- Upright member on the left of a hand-guided tool frame. It carries control units and the lower end of the operator's handle.
- Datum: its foot. A handle bracket joins it there. The frame's 25 mm square rail meets its back at the top, flush at 752 mm, and a 25 mm arm leaves its outer side at the same height.
- Three control stations sit on the front, with M5 threads in their backs at 88 and 138, 407 and 457, 565 and 615 mm, on the post's middle line. M5 x 35 screws come from behind.
- One valve sits on the outer side, with M5 threads at 288 and 338 mm.
- A cross plate joins the back at 253 mm.
- Load: allow 300 N of push or pull at the handle's middle, half of it at the foot.
- Indoors, handled all day. 150 a year.

Nearly everything on this post is either welded to a flat face or screwed through it, which makes square tube the natural choice: 25 x 25 x 2.5 mm S355, sawn to 752 mm, drilled, and painted with the frame. It matches the 25 mm rail and arm, so the faces lie flush for welding.

The screw holes are 5.5 mm and go through both walls. Six run front to back for the three stations, and two run sideways for the valve. An M5 x 35 screw crosses the 25 mm tube and still has 10 mm left for the thread.

The upper station hole is the weak section. With 150 N at the foot, 615 mm below, the moment is 92 N·m. The drilled tube's section modulus is about 1,140 mm³, so the stress is about 81 MPa. Sawing and drilling need no tooling of their own.

CAD program (build123d, mm):

```python
"""Left post."""

from build123d import *

SHAFT_END = -162
POST_L = 86
PLATE_T = 12
NECK_TOP = SHAFT_END - 2 * PLATE_T - POST_L
NECK_L = 50
YOKE_TOP = NECK_TOP - NECK_L
FRAME_W = 25
FRAME_WALL = 2.5
FRAME_FOOT = -1074
SINGLES = (-484, -642, -961)
STATION_PITCH = 50
GRIP_VALVE_Z = -761
MAX = (Align.CENTER, Align.CENTER, Align.MAX)
PX = Rot(0, 90, 0)
PY = Rot(-90, 0, 0)


def drill(places, d, depth):
    """Holes go into the work along each place's -z, as its screw does."""
    with Locations(*places):
        Cylinder(d / 2, depth, align=MAX, mode=Mode.SUBTRACT)


def box_tube(w, h, wall, length):
    """A hollow section along z; its corners are 1.5 walls round."""
    with BuildSketch() as sketch:
        RectangleRounded(w, h, 1.5 * wall)
        RectangleRounded(w - 2 * wall, h - 2 * wall, 0.5 * wall, mode=Mode.SUBTRACT)
    extrude(sketch.sketch, length)


FRAME_POST_L = YOKE_TOP - FRAME_FOOT


def station_screws(heights):
    return [z + way * STATION_PITCH / 2 for z in heights for way in (-1, 1)]


with BuildPart() as part:
    box_tube(FRAME_W, FRAME_W, FRAME_WALL, FRAME_POST_L)
    drill([Pos(0, FRAME_W / 2, z - FRAME_FOOT) * PY for z in station_screws(SINGLES)], 5.5, FRAME_W)
    drill([Pos(FRAME_W / 2, 0, z - FRAME_FOOT) * PX for z in station_screws([GRIP_VALVE_Z])], 5.5, FRAME_W)

result = part.part
```
